Our road wheels turn on an M3 screw that sticks out of the frame's side. On its own the screw would bend, so it needs a part that acts as the real axle.

Count outward from the face of the nut at the frame. First comes a loose spacer, 8.8 mm long. Then comes the wheel, with two ball bearings of 5 mm bore, 26 mm over their outer faces; their inner rings measure 6.1 mm outside. The wheel must keep 0.6 mm of end float, and no clamping force may pass through bearings or spacer. The screw's head, 5.5 mm across, closes the outer end, and the screw pulls with about 1,500 N.

Track and floor together can load the wheel with 50 N, 22.1 mm from the nut face. That joint must not open. The part has to slide in by hand. Dry indoor use; 2,400 a year.

The sleeve must be longer than everything on it: 8.8 + 26 + 0.6 = 35.4 mm of journal. A collar of 0.6 mm follows, 6 mm across, which holds the outer inner ring and stays off the shield. The screw then clamps the sleeve alone.

The journal is 4.99 mm, a sliding fit in the bearings, and the bore is 3.2 mm for the screw. The clamp puts 1,500 / 11.5 mm² = 130 MPa on the section, and the wheel's 1.1 N m adds or takes off 109 MPa, so the sleeve stays in compression all round. At the nut the chamfers leave a ring of 4.69 over 3.5 mm, which opens only at about 1.4 N m.

I turn it from free-cutting steel. The bore is long for its width, so it is drilled from both ends. Blackening gives some protection indoors.

The part in CadQuery (millimetres):

```python
"""Bearing sleeve. The wheel's stub axle: it runs through both bearings and the spacer, and the axle screw holds it in compression."""

import cadquery as cq

NUT_H = 2.4
TRACK_Y = 91.5
BODY_HALF = 67
STANDOFF_L = 17
BEARING_W = 4
SHOULDER_T = 0.5
DISC_IN = STANDOFF_L / 2
BEARING_IN = DISC_IN + SHOULDER_T
BEARING_OUT = BEARING_IN + BEARING_W
END_FLOAT = 0.6  # of a wheel between the spacer and the sleeve's collar
SPACER_L = TRACK_Y - BEARING_OUT - END_FLOAT / 2 - BODY_HALF - NUT_H
SLEEVE_D, SLEEVE_BORE = 4.99, 3.2  # g6 in the inner rings
SLEEVE_COLLAR_D, SLEEVE_COLLAR_L = 6, 0.6  # under the axle screw's head
JOURNAL_L = SPACER_L + END_FLOAT + 2 * BEARING_OUT
SLEEVE_L = JOURNAL_L + SLEEVE_COLLAR_L
EDGE, SMALL_EDGE = 0.3, 0.15  # lead-in chamfers

sleeve = (
    cq.Workplane("XY")
    .circle(SLEEVE_D / 2)
    .extrude(JOURNAL_L)
    .faces("<Z")
    .edges()
    .chamfer(SMALL_EDGE)
    .faces(">Z")
    .workplane()
    .circle(SLEEVE_COLLAR_D / 2)
    .extrude(SLEEVE_COLLAR_L)
    .faces("<Z")
    .workplane()
    .cskHole(SLEEVE_BORE, SLEEVE_BORE + 2 * SMALL_EDGE, 90, depth=SLEEVE_L / 2)
    .faces(">Z")
    .workplane()
    .cskHole(SLEEVE_BORE, SLEEVE_BORE + 2 * EDGE, 90, depth=SLEEVE_L / 2)
)

result = sleeve
```
